The arms of a drone fold at a hinge; this half stays on the hub. Datum: centre of the mating face, x outward along the arm, z along the pivot.

- Hub side: bonds over a 40 mm carbon tube that ends at x = -14.5, with two 3.2 mm rivets at x = -60.
- A loose collar, M50 x 1.5 at x = -33 to -21 and 48 mm bore beyond, draws the other half onto the face. A 47 x 2 O-ring sits behind the thread.
- Pivot, y = 12: the other half's lug is 12 mm thick (z = ±6), 7 mm in radius, on a 1 mm washer. Shoulder screw 6 x 25, M5 x 8. Under its head: 4.85 mm of springs and shim, 12.5 mm across, on a 9 x 4 mm bush that presses the lug.
- Fold: 106°.
- A cable plug passes through a 24 mm hole at y = -7.5.
- A 44 mm seal fits behind the collar.
- 166 N m bending at the face, from 265 N at 628 mm.
- 3,000 a year.

Most surfaces are round and share one axis, so the part is turned and threaded, then milled for the pivot. 7075-T6 gives strength in thin walls; hard anodising protects the thread and faces from wear.

The open arm's bending goes through the face and the collar, not the pivot. The face's land is 47.85 mm, a close fit in the collar's 48 mm bore, with a lead-in cone. A 54 mm flange backs the O-ring. Behind it the sleeve is 44 mm outside and 40.1 mm inside: 177 N m there gives about 68 MPa even without the tube's help.

A slot from z = -7 to 6.2 takes washer and lug with 0.2 mm of play. The screw's shoulder seats 3.15 mm deep in the lower cheek. The upper cheek guides the bush, which stands 0.4 mm proud, so the springs press on it and not on the cheek.

Beyond the pivot the face is cut back at 53°. The two halves meet there at 106°, as the stop.

The part in build123d (millimetres):

```python
"""Hinge root."""

import math
from build123d import *

RIVET_HOLE = 3.3
PIVOT_Y, LUG_R, LUG_W, LUG_PLAY, LUG_FILLET = 12, 7, 12, 0.2, 4.2
RECESS_DEPTH = 9.2
FOLD = 106
LAND_D = 47.85
SLEEVE_D = 44
FLANGE_D = 54
TUBE_SEAT = 40.1
LAND_LEAD = 2.5
END_WALL = 14
LEAD_HOLE, LEAD_Y = 24, -7.5  # it passes an XT90 plug
LOCK_D = 50
LOCK_THREAD = (-33, -21)
ROOT_L, ROOT_FLANGE, RING_GROOVE_D, ROOT_RIVET = 70, (-40, -37), 47, -60
RIVET_ANGLES = (45, 225)
PIVOT_D = 6
PIVOT_L = 25
PIVOT_SPOT = 15
BRAKE_T, PIVOT_BUSH = 1, (9, 4)  # disc springs press the lug onto a friction washer, through a bush that slides in the upper cheek
DISC_T = 0.7
DISC_CONE = 0.075
DISC_NEST = 3
SHIM_T = 0.5
BUSH_PROUD = 0.4
SLOT_Z = (-LUG_W / 2 - BRAKE_T, LUG_W / 2 + LUG_PLAY)
STACK_Z, STACK_H = LUG_W / 2 + PIVOT_BUSH[1], 2 * (DISC_NEST * DISC_T + DISC_CONE)
CHEEK_TOP, PIVOT_SEAT = STACK_Z - BUSH_PROUD, STACK_Z + STACK_H + SHIM_T - PIVOT_L


def tan(degrees):
    return math.tan(math.radians(degrees))


def level(z):
    return Plane.XY.offset(z)


def outline(points, plane=Plane.XY, radius=0):
    with BuildSketch(plane) as sketch:
        Polygon(*points, align=None)
        if radius:
            fillet(sketch.vertices(), radius)
    return sketch.sketch


def pad(x0, x1, y0, y1, plane=Plane.XY, radius=0):
    return outline([(x0, y0), (x1, y0), (x1, y1), (x0, y1)], plane, radius)


def disc(d, at=(0, 0, 0), way=(0, 0, 1)):
    with BuildSketch(Plane(at, z_dir=way)) as sketch:
        Circle(d / 2)
    return sketch.sketch


X = (1, 0, 0)


def knuckle_waste(s):
    """What is cut from the end of the root (s = -1) or socket (1), seen along the pivot: it leaves the mating face, the lug and the relief."""
    edge, far = LAND_D / 2 + 6, -s * 20
    with BuildSketch() as waste:
        Polygon((0, -edge), (0, PIVOT_Y), (s * (edge - PIVOT_Y) * tan(FOLD / 2), edge), (far, edge), (far, -edge), align=None)
        with Locations((0, PIVOT_Y)):
            Circle(LUG_R, mode=Mode.SUBTRACT)
        fillet([v for v in waste.vertices() if abs(math.hypot(v.X, v.Y - PIVOT_Y) - LUG_R) < 0.01 and abs(v.Y - PIVOT_Y) > 1], LUG_FILLET)
    return waste.sketch


ROOT_OUTSIDE = [(-ROOT_L, SLEEVE_D / 2 - 0.5), (0.5 - ROOT_L, SLEEVE_D / 2), (ROOT_FLANGE[0], SLEEVE_D / 2), (ROOT_FLANGE[0], FLANGE_D / 2 - 0.5), (ROOT_FLANGE[0] + 0.5, FLANGE_D / 2),
                (ROOT_FLANGE[1], FLANGE_D / 2), (ROOT_FLANGE[1], RING_GROOVE_D / 2), (LOCK_THREAD[0], RING_GROOVE_D / 2), (LOCK_THREAD[0], LOCK_D / 2),
                (LOCK_THREAD[1] - 1, LOCK_D / 2), (LOCK_THREAD[1], LAND_D / 2), (-LAND_LEAD, LAND_D / 2), (0, LAND_D / 2 - 0.4), (LUG_R + 0.5, LAND_D / 2 - 0.4)]


def tube_seat(s, length):
    return [(s * END_WALL, 0), (s * END_WALL, TUBE_SEAT / 2), (s * (length - 0.5), TUBE_SEAT / 2), (s * length, TUBE_SEAT / 2 + 0.5)]


def rivet_places(x):
    return [Rot(angle, 0, 0) * Pos(x, 0, SLEEVE_D / 2) for angle in RIVET_ANGLES]


with BuildPart() as root:
    revolve(outline([*ROOT_OUTSIDE, (LUG_R + 0.5, 0), *tube_seat(-1, ROOT_L)]), Axis.X)
    extrude(knuckle_waste(-1), LAND_D, both=True, mode=Mode.SUBTRACT)
    extrude(pad(-RECESS_DEPTH, 20, LEAD_Y, LAND_D, level(SLOT_Z[0])), SLOT_Z[1] - SLOT_Z[0], mode=Mode.SUBTRACT)
    extrude(disc(LEAD_HOLE, (0, LEAD_Y, 0), X), END_WALL, both=True, mode=Mode.SUBTRACT)
    for d, z in ((5, -LAND_D), (PIVOT_D, PIVOT_SEAT), (PIVOT_BUSH[0] + 0.03, 0), (PIVOT_SPOT, CHEEK_TOP)):
        extrude(disc(d, (0, PIVOT_Y, z)), LAND_D, mode=Mode.SUBTRACT)
    for place in rivet_places(ROOT_RIVET):
        extrude(place * disc(RIVET_HOLE), -5, mode=Mode.SUBTRACT)

result = root.part
```
